This plate closes a robot's connector housing, 300 x 170 mm with 14 mm corners, against wash-down, and carries sockets and boards. Datum: its centre, seen from inside, x right, y up.

- Housing: M6 at (±139, ±50), (±70, ±76).
- Power socket: window 35 x 112 at (-103, 0); M4 at (-119, ±65), (-87, ±65).
- Signal socket: 20 mm body at (-55, -45); four M3 on a 32 mm circle, at 45°.
- Earth stud M5 at (-58, 0); M16 breather at (20, -55).
- Boards on pressed standoffs, blind to keep water out, 4.2 mm shank: (-16, 52, 120) by (4, -60); (-65, -12, 41) by (60, 22).
- Six 8 mm buttons, 16 mm apart, centred on (-12, 50); their guard, which clamps a 1 mm rubber membrane over them to keep water out: M4 at (-69, 50), (45, 50), (-31, 63), (7, 63), (-31, 37), (7, 37).
- Battery strap: M4 at (62, 38), (118, 38).

1,500 yearly.

Almost everything here is a hole in a flat sheet, so the plate is laser cut from S235 and zinc plated. The threads and standoff holes are finished in a drill jig, for truer walls than the laser leaves.

Thickness comes from the threads. In 4 mm an M4 has 5.7 turns and an M3 eight, enough for sockets and guard without nuts inside. The M16 x 1.5 breather has only 2.7 turns, which will do for a light plug that carries nothing; its seal does the work.

The outline matches the gasket, so that is covered to its edge. The housing screws get 6.6 mm holes; these open into the housing, so each screw needs a bonded sealing washer under its head. The button holes are 8.4 mm, 0.2 mm clear all round, and the signal socket's is 20.4 mm. The threads are open to the outside, so their screws need sealing paste.

CAD program (FreeCAD, mm):

```python
"""Connector plate."""

import math
import FreeCAD as App
import Part
from FreeCAD import Vector


def polar(radius, angle, centre=(0, 0)):
    return (centre[0] + radius * math.cos(math.radians(angle)), centre[1] + radius * math.sin(math.radians(angle)))


def ring(circle, count, first=0, centre=(0, 0)):
    return [polar(circle / 2, first + 360 * k / count, centre) for k in range(count)]


def both_sides(points):
    return [(u, side * v) for u, v in points for side in (1, -1)]


DRUM_BOTTOM = 8
BOX_WIDE = 300
BOX_TOP = 178
BOX_MID, BOX_HIGH = (BOX_TOP + DRUM_BOTTOM) / 2, BOX_TOP - DRUM_BOTTOM
BOX_BOLTS = [(y, BOX_MID + z) for y, z in both_sides([(-139, 50), (139, 50), (-70, 76), (70, 76)])]
PLATE_SHEET = 4
POWER_AT = (-103, 0)
POWER_WINDOW = (35, 112)
POWER_BOLTS = both_sides([(POWER_AT[0] + x, 65) for x in (-16, 16)])
SIGNAL_AT, SIGNAL_D = (-55, -45), 20
SIGNAL_BOLTS = ring(32, 4, 45, SIGNAL_AT)
EARTH_AT, VENT_AT = (-58, 0), (20, -55)
MEASURE_AT = (52, -28)
MEASURE_HOLES = both_sides([(-68, 32), (0, 32), (68, 32)])
BRAKE_AT = (-12, 41)
BRAKE_HOLES = both_sides([(-53, 19), (0, 19), (53, 19)])
BUTTON_PITCH, BUTTON_ROW, BUTTON_D = 16, 9, 8
BUTTONS = [(BUTTON_PITCH * (k - 2.5), BUTTON_ROW) for k in range(6)]
GUARD_AT = (BRAKE_AT[0], BRAKE_AT[1] + BUTTON_ROW)
GUARD_BOLTS = [(-57, 0), (57, 0), *both_sides([(-19, 13), (19, 13)])]
BATTERY_AT = (90, 38)
STRAP_BOLTS = [(-28, 0), (28, 0)]


def rounded_box(wide, high, radius, centre=(0, 0)):
    box = Part.makeBox(wide, high, PLATE_SHEET, Vector(centre[0] - wide / 2, centre[1] - high / 2, 0))
    return box.makeFillet(radius, [e for e in box.Edges if e.BoundBox.ZLength > PLATE_SHEET / 2])


def discs(d, points):
    return [Part.makeCylinder(d / 2, PLATE_SHEET, Vector(u, v, 0)) for u, v in points]


def box_outline(inset=0):
    return rounded_box(BOX_WIDE - 2 * inset, BOX_HIGH - 2 * inset, 14 - inset / 2)


def shifted(points, by):
    return [(u + by[0], v + by[1]) for u, v in points]


STANDOFFS = shifted(MEASURE_HOLES, MEASURE_AT) + shifted(BRAKE_HOLES, BRAKE_AT)
PLATE_THREADS = {3: SIGNAL_BOLTS, 4: POWER_BOLTS + shifted(GUARD_BOLTS, GUARD_AT) + shifted(STRAP_BOLTS, BATTERY_AT), 5: [EARTH_AT], 16: [VENT_AT]}

cutouts = [rounded_box(*POWER_WINDOW, 3, POWER_AT)]
for d, points in [(6.6, shifted(BOX_BOLTS, (0, -BOX_MID))), (SIGNAL_D + 0.4, [SIGNAL_AT]), (BUTTON_D + 0.4, shifted(BUTTONS, BRAKE_AT)), (4.2, STANDOFFS), *PLATE_THREADS.items()]:
    cutouts += discs(d, points)

result = box_outline().cut(cutouts)
Part.show(result)
```
